Three motor leads leave a drone motor side by side under its base. This piece must hold them so that a 50 N pull never reaches their soldered joints, and must cover most of each joint from below. Heights are from the mounting face; x is from the motor's axis along the leads.

- Leads: 2.8 mm thick, 3.2 mm apart, in a common sleeve with a 0.35 mm wall. They lie against a flat roof at height 5 mm, from x = 27.5 to 32 mm. They need 0.5 mm of squeeze and push back with about 100 N.
- Joints: 3.2 mm thick, centred at height 3.5 mm, from x = 16.5 to 26.5 mm.
- Base: a flat face at height 4 mm, from x = 17.8 mm outward, with a 12 mm wide channel in the middle. M2.5 threads at x = 21.5 mm, y = ±9.5 mm.
- The aircraft's plate lies at height 0 and must stay clear.
- Outdoors; 1,500 a year.

The squeeze depends on one step: from the ears, which meet the base at 4 mm, down to the jaw at 2 mm. That leaves 3.0 mm under the roof for a bundle 3.5 mm thick. I mill ears and jaw in one set-up, from 6061-T6, and anodise it against weather.

The underside stays 0.2 mm above the aircraft's plate, so the two M2.5 screws are countersunk. Under the joints a trough goes down to 1.2 mm, which gives them 0.7 mm of air and leaves a 1 mm floor.

The jaw is 1.8 mm thick and 5.5 mm long. Taken as a beam between screws 19 mm apart, with the 100 N at its middle, it sees 100 × 19 / 4 / 2.97 = 160 MPa, under the 240 MPa yield. It overhangs the screws, so each of them pulls 100 × 12.25 / 3.5 / 2 = 175 N. The edge where the leads leave is broken, so it doesn't cut the sleeve.

The model, in FreeCAD:

```python
"""Lead clamp."""

import FreeCAD as App
import Part
from FreeCAD import Vector

WAY_W, WAY_X, WAY_FILLET = 12, 27.5, 2.6  # the trough: as wide as the base's channel, ends where the roof begins, corner radius
ROOF_Z = 5  # the leads are clamped up against this face
LEAD_D = 2.8
SLEEVE_T = 0.35
SQUEEZE = 0.5  # of the sleeved leads, in the clamp
JAW_Z = ROOF_Z - (LEAD_D + 2 * SLEEVE_T - SQUEEZE)
CLAMP_X, CLAMP_TAPER_X, EAR_END_X, CLAMP_END_X = 18, 25, 28.5, 33
CLAMP_W, JAW_W, CLAMP_FILLET, JAW_EDGE = 26, 13, 2, 0.5
CLAMP_Z = 0.2
CLAMP_TOP_Z = 4
TROUGH_Z = 1.2  # keeps clear of the splices
CLAMP_SCREWS = ((21.5, 9.5), (21.5, -9.5))
CLAMP_HEAD_D = 5.6
CLAMP_HOLE = 2.9


def clamp_outline():
    """Corners of the lead clamp, clockwise from the heel."""
    side = [(CLAMP_X, CLAMP_W / 2), (CLAMP_TAPER_X, CLAMP_W / 2), (CLAMP_END_X, JAW_W / 2)]
    return side + [(x, -y) for x, y in side[::-1]]


def prism(points, direction):
    """Solid swept from a closed polygon."""
    return Part.Face(Part.makePolygon(points + points[:1])).extrude(direction)


outline = [Vector(x, y, CLAMP_Z) for x, y in clamp_outline()[::-1]]
clamp = prism(outline, Vector(0, 0, CLAMP_TOP_Z - CLAMP_Z))
corners = [e for e in clamp.Edges
           if e.BoundBox.ZLength > 1 and e.CenterOfMass.x < CLAMP_TAPER_X + 0.1]
clamp = clamp.makeFillet(CLAMP_FILLET, corners)

# The jaw, between and beyond the two ears
jaw_h = CLAMP_TOP_Z - JAW_Z
between = Part.makeBox(2 * CLAMP_END_X, WAY_W, jaw_h, Vector(-CLAMP_END_X, -WAY_W / 2, JAW_Z))
beyond = Part.makeBox(CLAMP_END_X, CLAMP_W, jaw_h, Vector(EAR_END_X, -CLAMP_W / 2, JAW_Z))
clamp = clamp.cut(between).cut(beyond)

# Trough under the splices
trough = Part.makeBox(WAY_X, WAY_W, JAW_Z - TROUGH_Z, Vector(0, -WAY_W / 2, TROUGH_Z))
corners = [e for e in trough.Edges
           if e.BoundBox.ZLength > 0.1 and abs(e.CenterOfMass.x - WAY_X) < 0.01
           and abs(abs(e.CenterOfMass.y) - WAY_W / 2) < 0.01
           and e.BoundBox.YLength < 0.1]
clamp = clamp.cut(trough.makeFillet(WAY_FILLET, corners))

# Broken edge where the leads leave
edge = [Vector(CLAMP_END_X + dx, -CLAMP_W / 2, JAW_Z + dz)
        for dx, dz in ((JAW_EDGE, 0), (0, JAW_EDGE), (-JAW_EDGE, 0), (0, -JAW_EDGE))]
clamp = clamp.cut(prism(edge, Vector(0, CLAMP_W, 0)))

for x, y in CLAMP_SCREWS:
    base = Vector(x, y, CLAMP_Z)
    hole = Part.makeCylinder(CLAMP_HOLE / 2, CLAMP_TOP_Z, base)
    head = Part.makeCone(CLAMP_HEAD_D / 2, 0, CLAMP_HEAD_D / 2, base)
    clamp = clamp.cut(hole).cut(head)

result = clamp.removeSplitter()
Part.show(result)
```
